A palletizing robot's upper levelling link swings on one of these at each end, so we need 600 a year. Each stands out from a machined face on an aluminium casting and is held from that side only. The face has a Ø25 H7 hole, 12 mm deep, with an M10 thread, 24 deep, in its floor. Measured out from the face there is a 4 mm spacer, then the inner ring of a 25 × 47 × 16 mm bearing up to 20 mm; the link's outer surface is at 26.5 mm. The ring must be clamped with 35 kN. The link pulls with about 4 kN at rest; take 8 kN either way to cover starts and stops.

Held from one side, the stud is a short cantilever: 8 kN at the bearing's middle, 12 mm from the face, makes 96 N m. I don't want that bending in a thread, so a plain 25 mm shank goes 11.5 mm into the H7 hole and an M10 screw through its middle only clamps. With the 11 mm bore, the shank has 1,476 mm³ and sees 65 MPa.

A 30 mm shoulder presses on the inner ring and leaves the outer one free. The shank stops 0.5 mm above the hole's floor, so the clamp force goes through ring and spacer. The head is 44 mm across, stands 1.5 mm clear of the link, and has a 17 mm counterbore that sinks the screw head. It is turned from 42CrMo4 and left bare, since paint or zinc would spoil the fits.

The model, in build123d:

```python
"""Link stud. z = 0 is the head's outer end, and z runs in toward the casting, whose face lies at z = 38."""

import math
from collections import namedtuple
from build123d import *

LEAD_IN = 1
STOCK = 3
PITCH = {3: 0.5, 4: 0.7, 5: 0.8, 6: 1, 8: 1.25, 10: 1.5, 12: 1.75, 16: 2}
CLEAR = {3: 3.2, 5: 5.5, 6: 6.6, 8: 9, 10: 11, 12: 13.5, 16: 17.5}
SLIP = -0.04
STUD_SEAT = 12
Spot = namedtuple("Spot", "name at d stock cored", defaults=(STOCK, 0))  # a round face, cleaned down to at
BackSpot = namedtuple("BackSpot", "name at d stock cored")  # the same behind a wall, reached through its bore
Spigot = namedtuple("Spigot", "name at d outside height")
Bore = namedtuple("Bore", "name at d depth cored fit", defaults=(0, True))  # a fit is H7 and has a lead-in
Groove = namedtuple("Groove", "name at d width bore")
Drilled = namedtuple("Drilled", "name spots d depth flat", defaults=(False,))
Reamed = namedtuple("Reamed", "name spots d depth")
Tapped = namedtuple("Tapped", "name spots d depth")
Port = namedtuple("Port", "name spots d depth way")  # a thread of 1 mm pitch for a plug or nipple, whose core hole goes on as the way for oil or grease
Sunk = namedtuple("Sunk", "name spots d")
Turned = namedtuple("Turned", "steps bores tap edge rounds", defaults=((), None, 0.5, (0, 0)))
LINK_STUD = Turned([(44, 10), (30, 8), (25 + SLIP / 2, 19.5 + STUD_SEAT)], [(17, 10), (CLEAR[10], 27.5 + STUD_SEAT)])


def sector(radius, start, angle):
    rim = Edge.make_circle(radius, start_angle=start, end_angle=start + angle)
    return Face(Wire([Edge.make_line((0, 0), rim @ 0), rim, Edge.make_line(rim @ 1, (0, 0))]))


def turned_outline(piece):
    """Half the section of a turned piece, as (radius, z), with its edges broken."""
    corners, z = [], 0
    for d, length in piece.steps:
        corners += [(d / 2, z), (d / 2, z + length)]
        z += length
    for d, length in (piece.bores or [(0, z)])[::-1]:
        corners += [(d / 2, z), (d / 2, z - length)]
        z -= length
    outline, rounds = [], dict(zip((0, 2 * len(piece.steps) - 1), piece.rounds))
    for k, corner in enumerate(corners):
        back, ahead = Vector(corners[k - 1]) - Vector(corner), Vector(corners[(k + 1) % len(corners)]) - Vector(corner)
        if corner[0] and ahead.cross(back).Z > 0 and min(back.length, ahead.length) > piece.edge:
            outline += [tuple(Vector(corner) + leg.normalized() * (rounds.get(k) or piece.edge))[:2] for leg in (back, ahead)]
        else:
            outline.append(corner)
    return outline


def half_section(outline):
    return Face(Wire.make_polygon([(r, 0, z) for r, z in outline]))


def drill_point(d, angle=140):
    return d / 2 / math.tan(math.radians(angle / 2))


def tap_drill(thread, depth):
    """Diameter and depth of the hole under a thread."""
    return round(thread - PITCH[thread], 1), depth + 2 * PITCH[thread]


def cut_outline(cut):
    """Half the section of what a cut takes away, as (radius, height over its point)."""
    r = cut.d / 2
    match cut:
        case Spot():
            return [(0, 0), (r, 0), (r, cut.stock + 1), (0, cut.stock + 1)]
        case BackSpot():
            return [(0, 0), (r, 0), (r, -cut.stock - 1), (0, -cut.stock - 1)]
        case Spigot():
            return [(r, 0), (cut.outside / 2, 0), (cut.outside / 2, cut.height + 1), (r - 2, cut.height + 1), (r, cut.height - LEAD_IN)]
        case Bore(fit=True):
            return [(0, -cut.depth), (r, -cut.depth), (r, -LEAD_IN), (r + LEAD_IN, 0), (0, 0)]
        case Bore() | Drilled(flat=True):
            return [(0, -cut.depth), (r, -cut.depth), (r, 1), (0, 1)]
        case Groove():
            return [(0, 0), (r, 0), (r, cut.width), (0, cut.width)]
        case Drilled():
            return [(0, -cut.depth - drill_point(cut.d)), (r, -cut.depth), (r, 1), (0, 1)]
        case Reamed():
            return [(0, -cut.depth - 1 - drill_point(cut.d - 0.2)), (r - 0.1, -cut.depth - 1), (r - 0.1, -cut.depth), (r, -cut.depth), (r, 1), (0, 1)]
        case Tapped():
            core, deep = tap_drill(cut.d, cut.depth)
            return [(0, -deep - drill_point(core)), (core / 2, -deep), (core / 2, -cut.depth), (r, -cut.depth), (r, 1), (0, 1)]
        case Port():
            return [(0, -cut.way - drill_point(cut.d - 1, 118)), (r - 0.5, -cut.way), (r - 0.5, -cut.depth), (r, -cut.depth), (r, 1), (0, 1)]
        case Sunk():
            return [(0, -r), (r, 0), (0, 0)]


shape = LINK_STUD

top = sum(length for _, length in shape.steps)
with BuildPart() as piece:
    with BuildSketch(Plane.XZ):
        Polygon(*turned_outline(shape), align=None)
        for radius, (d, _), z in zip(shape.rounds, (shape.steps[0], shape.steps[-1]), (shape.rounds[0], top - shape.rounds[1])):
            if radius:
                add(sector(radius, -90 if z == radius else 0, 90).moved(Pos(d / 2 - radius, z)))
    revolve(axis=Axis.Z)
    if shape.tap:
        revolve(half_section([(r, top + z) for r, z in cut_outline(Tapped("", [], *shape.tap))]), Axis.Z, mode=Mode.SUBTRACT)

result = piece.part
```
